The lid of an oval leather case needs a hidden ring inside its skin, to keep its shape and carry load down to the body. Zero height is the body's rim.

The skin's inner radius is 34.2 mm about two end centres 55 mm apart; its seam is at the rear middle. The body's rim spans radii 32.5 to 35 mm, and a neck of 32.5 mm outer radius stands 5 mm above it. The lid must pass that neck with 0.3 to 0.8 mm a side, and the ring must stay on the rim as the lid shifts. A board rests on the ring at 18.5 mm and brings 50 N.

Washers of 7 mm, 0.9 mm high with their rivet tails, sit on the skin's inner face at 11.5 mm: three at the rear, at the middle and 15 mm either side; two at the front, 7.5 mm either side. A thin lining must lie flat over them. The ring lands 10,000 times. 5,000 a year.

Split leather, 1 mm thick, stands repeated landing on its edge better than card, which would fray. That thickness gives a bore of 33.2 mm radius, so the neck has 0.7 mm a side. Even with the lid pushed fully over, the whole edge still lies on the rim.

The washers sit in five wells of 8 mm cut through the ring. At 0.9 mm high they stay below its inner face, so the lining lies flat. The wells take 40 mm out of a 322 mm circumference: 50 N on the remaining 282 mm² is 0.18 N/mm².

It is a plain strip 18.5 mm tall, die-cut with its wells and wrapped on an oval mandrel. The ends butt at the front, 20 mm from the middle, which is 8.5 mm beyond the nearest well and far from the skin's seam.

The model, in FreeCAD:

```python
"""Lid core. Heights here start at the underside of the case, 53 mm below the body's rim."""

import FreeCAD as App
import Part
from FreeCAD import Vector

SPAN, RADIUS, HEIGHT = 55, 35, 75
JOINT = 53  # where the lid lands on the body
SEAM = 0.25  # gap of a butt seam
CORE_SEAM = (20, 1)
HIDE = 1.5
SPLIT_HIDE = 1
CARD, BOARD = 1, 2  # millboard
NECK_PLAY = 0.7
CORE_R = RADIUS - HIDE
BORE_R = CORE_R - CARD
LID_BORE_R = BORE_R + NECK_PLAY
LID_CORE_R = LID_BORE_R + SPLIT_HIDE
CEILING = HEIGHT - HIDE - BOARD
WASHER_WELL = 8  # in the lid's core, so that washer and tail lie under a flat lining
SHELL = HIDE + CARD
LID_ROW = 64.5
LID_PITCH = 15
TAB_PITCH = 15
HINGE_LID_HOLES = [(i * LID_PITCH, LID_ROW) for i in (-1, 0, 1)]
TAB_HOLES = [(i * TAB_PITCH / 2, LID_ROW) for i in (-1, 1)]


def rear(holes, r, d):
    return [
        Part.makeCylinder(d / 2, SHELL, Vector(x, -r, z), Vector(0, 1, 0))
        for x, z in holes
    ]


def front(holes, r, d):
    return [
        Part.makeCylinder(d / 2, SHELL, Vector(x, r, z), Vector(0, -1, 0))
        for x, z in holes
    ]


def oval(r, z0, z1):
    h = SPAN / 2
    a, b = Vector(-h, -r, z0), Vector(h, -r, z0)
    c, d = Vector(h, r, z0), Vector(-h, r, z0)
    wire = Part.Wire(
        [
            Part.LineSegment(a, b).toShape(),
            Part.Arc(b, Vector(h + r, 0, z0), c).toShape(),
            Part.LineSegment(c, d).toShape(),
            Part.Arc(d, Vector(-h - r, 0, z0), a).toShape(),
        ]
    )
    return Part.Face(wire).extrude(Vector(0, 0, z1 - z0))


def sleeve(r, thick, z0, z1, seam):
    """A strip wrapped round the oval, its ends butted."""
    bore = r - thick
    strip = oval(r, z0, z1).cut(oval(bore, z0, z1))
    gap = Part.makeBox(
        SEAM, r, z1 - z0, Vector(seam[0] - SEAM / 2, seam[1] * r - r / 2, z0)
    )
    return strip.cut(gap)


result = (
    sleeve(LID_CORE_R, SPLIT_HIDE, JOINT, CEILING, CORE_SEAM)
    .cut(rear(HINGE_LID_HOLES, LID_CORE_R, WASHER_WELL))
    .cut(front(TAB_HOLES, LID_CORE_R, WASHER_WELL))
)
Part.show(result)
```
